This is the blade of a pretend saw. It should look and sound like sawing when a child draws it over a strip of wood, yet cut neither wood nor fingers.

Its upper end is glued 12 mm deep into a slot in a 15 mm thick handle, whose lower edge is about 38 mm wide; the slot will be cut to suit your blade. The saw is stored standing on its tip, with the blade through a shelf slot 38 mm long and 7 mm wide. The shelf's upper face is 77 mm above the tip, and the handle must stay well above it.

Loads: 20 N sideways at the tip with the handle held, and a 90 N pull on the glued joint. Quantity 10,000 a year, for indoor use.

At 6 mm the blade is as thick as the 7 mm shelf slot comfortably allows. Birch plywood, routed to outline, has strength both along the blade and across the teeth, where solid wood would chip.

The blade is 169 mm long, 157 mm of it clear of the handle. It widens towards the handle: about 33 mm at the shelf, so it drops easily into the 38 mm slot, and 43 mm at the joint. Eighteen teeth at 7 mm pitch have tips and roots rounded to 2 mm. That leaves them about 1.6 mm deep, enough to rattle over an edge without biting.

The weakest section is at the last tooth's root, 37 mm wide. With 20 N at the tip it sees 20 × 139 ÷ (37 × 6²/6) = 13 MPa. The joint's two glue faces bring a 90 N pull down to about 0.1 MPa. The flat sides' edges are rounded to 1 mm.

CAD program (CadQuery, mm):

```python
"""Saw blade."""

import cadquery as cq

EASE = 1
ROUND = 2
SAW_T = 6
SAW_W, SAW_TEETH, TOOTH_PITCH, TOOTH_DEEP, FIRST_TOOTH, TOOTH_STEP = 43, 18, 7, 2.6, (26.5, 17), 0.7
SAW_L = 169

x, y = FIRST_TOOTH
teeth = [(x + k / 2 * TOOTH_STEP - k % 2 * TOOTH_DEEP, y + k / 2 * TOOTH_PITCH) for k in range(2 * SAW_TEETH)]

blade = (
    cq.Workplane("XY")
    .polyline([(0, 0), (x - 9, 0), *teeth, (SAW_W, teeth[-1][1] + TOOTH_PITCH / 2), (SAW_W, SAW_L), (0, SAW_L)])
    .close()
    .extrude(SAW_T / 2, both=True)
)

# the teeth and the far end, then the two corners at y = 0
blade = blade.edges("|Z").filter(lambda e: e.Center().y > 1).fillet(ROUND)
blade = blade.edges("|Z").edges(cq.selectors.NearestToPointSelector((0, 0, 0))).fillet(3)
blade = blade.edges("|Z").edges(cq.selectors.NearestToPointSelector((x - 9, 0, 0))).fillet(6)

# round the edges of both flat sides
blade = blade.faces("|Z").edges().fillet(EASE)

result = blade
```
